The pivot on which a vacuum gripper with a 500 kg stone strip tilts through 90°.

Positions along the shaft, from the middle of the wrist:
- two bearings with 50 mm bores, at 105 mm to either side, locked to the shaft by set screws;
- two gripper ears with 50 mm bores, from 155 to 175 mm on either side;
- an 8 mm retaining plate flat on the outside of the left ear, its straight edge 19 mm from the shaft's axis.

The shaft is pushed in from one side through all four bores. Each ear loads it with up to 12 kN, in changing directions, a few hundred times a day. Water and stone grit reach it. Twelve are needed a year.

One plain diameter lets the shaft pass through both ears and both bearings. I turn it to 49.96 mm, a sliding fit in the 50 mm bores, with 1 mm lead-ins at the ends.

The load acts at the middle of each ear, 60 mm outside the bearing: 12 kN × 60 mm = 720 N·m. A 50 mm section of 12,270 mm³ sees about 59 MPa. I still choose 42CrMo4, because the stone hangs on this one piece and the load keeps changing direction.

It is 372 mm long. It ends 4 mm outside the right ear and 18 mm outside the left, where the retaining plate needs a slot. The slot is 8.4 mm wide and 6 mm deep, centred 14 mm from the end. But for 0.2 mm of play it lies outside the ear, so it does not weaken the loaded length.

The part in FreeCAD (millimetres):

```python
"""Wrist shaft. Z runs to the right from its left end, which lies 193 mm left of the middle of the wrist."""

import FreeCAD as App
import Part
from FreeCAD import Vector

KEEPER_SLOT = (8.4, 6)
KEEPER_END = 14
LEAD_IN = 1
WRIST_SHAFT_STEPS = [(49.96, 372)]

steps = WRIST_SHAFT_STEPS
d, length = steps[0]

(width, depth), radius = KEEPER_SLOT, round(d) / 2
pin = Part.makeCylinder(d / 2, length)
pin = pin.makeChamfer(LEAD_IN, [e for e in pin.Edges if isinstance(e.Curve, Part.Circle)])
slot = Part.makeBox(depth, 2 * radius, width, Vector(radius - depth, -radius, KEEPER_END - width / 2))
pin = pin.cut(slot)

result = pin
Part.show(result)
```
